- Carries a dolly's swinging drive arm on a fixed horizontal pin.
- Datum: the pin's axis, at the face of the mount behind.
- The pin is 20 mm across. Two flanged bronze bushes run on it: 26 mm outside, 13 mm long under a flange 32 mm across and 3 mm thick.
- A retaining knob faces the mount, 73.3 mm away. Both flanges and 0.3 mm of play lie within that length.
- The arm is a flat bar, 12 mm thick, with its top 33 mm below the axis. It must stay square to the pin.
- The end of a motor stands 38 mm to the right of the axis.
- Loads: ±160 N along the pin, 240 mm to the side and 72 mm below it; 112 N upward there; 172 N downward, 128 mm to the side and 53 mm behind datum.
- Motion: 2° of swing. Dust, no washing.
- Quantity: 200 a year.

The side load decides the length: 160 N × 240 mm is 38 N m, and the bushes should stand as far apart as the pin allows. Taking two flanges and the play from 73.3 mm leaves a 67 mm block. Its bush centres are 54 mm apart, so this moment puts 710 N on each. The other loads bring it to nearly 900 N, or 3.4 MPa on 20 × 13 mm.

The block is milled from 6061, 72 mm wide, which stays 2 mm clear of the motor, and 64 mm high. A slot 26 mm wide and 48 mm deep parts it into two cheeks over a 16 mm floor. It saves 0.2 kg and leaves only two short bores. Both are cut in one pass, so the bushes line up.

Four M6 threads in the base, 50 mm apart across and 46.5 mm along, hold the bar. Two 6 mm dowel holes between them keep it square to the pin, so the screws needn't locate it. An M3 thread sits in the front face.

The part in FreeCAD (millimetres):

```python
"""Pivot block.

The origin is on the bar's top, 33 mm below the pin's axis and 3 mm in front of the mount's face.
x runs to the right, y back toward the mount, z up.
"""

import FreeCAD as App
import Part
from FreeCAD import Vector

PITCH = {2.5: 0.45, 3: 0.5, 4: 0.7, 5: 0.8, 6: 1, 8: 1.25, 10: 1.5, 12: 1.75}  # metric coarse threads
PIVOT_Z = 121
PIVOT_BUSH = (20, 26, 16, 32, 3)
BLOCK_W, BLOCK_L, BLOCK_H = 72, 67, 64
BLOCK_GAP, BLOCK_GAP_DEEP = (13, 39), 48  # from the back
BLOCK_SCREWS = [(x, y) for x in (-25, 25) for y in (-6.5, -53)]
BLOCK_DOWELS, BLOCK_DOWEL_L = [(0, -6.5), (0, -53)], 20  # they keep the arm square to its pivot
BLOCK_FACE_SCREW = (-12, 15)
ARM_Z = 76
ARM_T = 12
BLOCK_TAP = 13
SMALL_TAP = 7
ARM_TOP = ARM_Z + ARM_T
DOWEL_D = 6
PY = Vector(0, 1, 0)
NY = Vector(0, -1, 0)
PZ = Vector(0, 0, 1)


def slab(xs, ys, zs):
    size = [abs(b - a) for a, b in (xs, ys, zs)]
    return Part.makeBox(*size, Vector(min(xs), min(ys), min(zs)))


def drilled(shape, at, into, d, deep, lead_in=0):
    shape = shape.cut(Part.makeCylinder(d / 2, deep, at, into))
    if lead_in:
        shape = shape.cut(Part.makeCone(d / 2 + lead_in, d / 2, lead_in, at, into))
    return shape


def tap_drill(d):
    return 6.8 if d == 8 else 10.2 if d == 12 else d - PITCH[d]


def tap_hole_depth(d, deep):
    return deep + round(1.7 * PITCH[d] + 0.05, 1)


def tapped(shape, at, into, d, deep):
    shape = drilled(shape, at, into, d, deep)
    return drilled(shape, at, into, tap_drill(d), tap_hole_depth(d, deep))


block = slab((-BLOCK_W / 2, BLOCK_W / 2), (-BLOCK_L, 0), (0, BLOCK_H))
block = block.makeFillet(2, [e for e in block.Edges if e.BoundBox.ZLength > 1])
block = block.cut(
    slab((-BLOCK_W, BLOCK_W), (-BLOCK_GAP[1], -BLOCK_GAP[0]), (BLOCK_H - BLOCK_GAP_DEEP, BLOCK_H))
)

# the pivot's bore, from each end into the gap
for y, into in ((0, NY), (-BLOCK_L, PY)):
    block = drilled(block, Vector(0, y, PIVOT_Z - ARM_TOP), into, PIVOT_BUSH[1], BLOCK_L / 2, 0.5)

for x, y in BLOCK_SCREWS:
    block = tapped(block, Vector(x, y, 0), PZ, 6, BLOCK_TAP)

for x, y in BLOCK_DOWELS:
    block = drilled(block, Vector(x, y, 0), PZ, DOWEL_D + 0.02, BLOCK_DOWEL_L - ARM_T + 1, 0.4)
    block = drilled(block, Vector(x, y, 0), PZ, DOWEL_D - 0.2, BLOCK_DOWEL_L - ARM_T + 2.5)

block = tapped(block, Vector(BLOCK_FACE_SCREW[0], -BLOCK_L, BLOCK_FACE_SCREW[1]), PY, 3, SMALL_TAP)

result = block
Part.show(result)
```
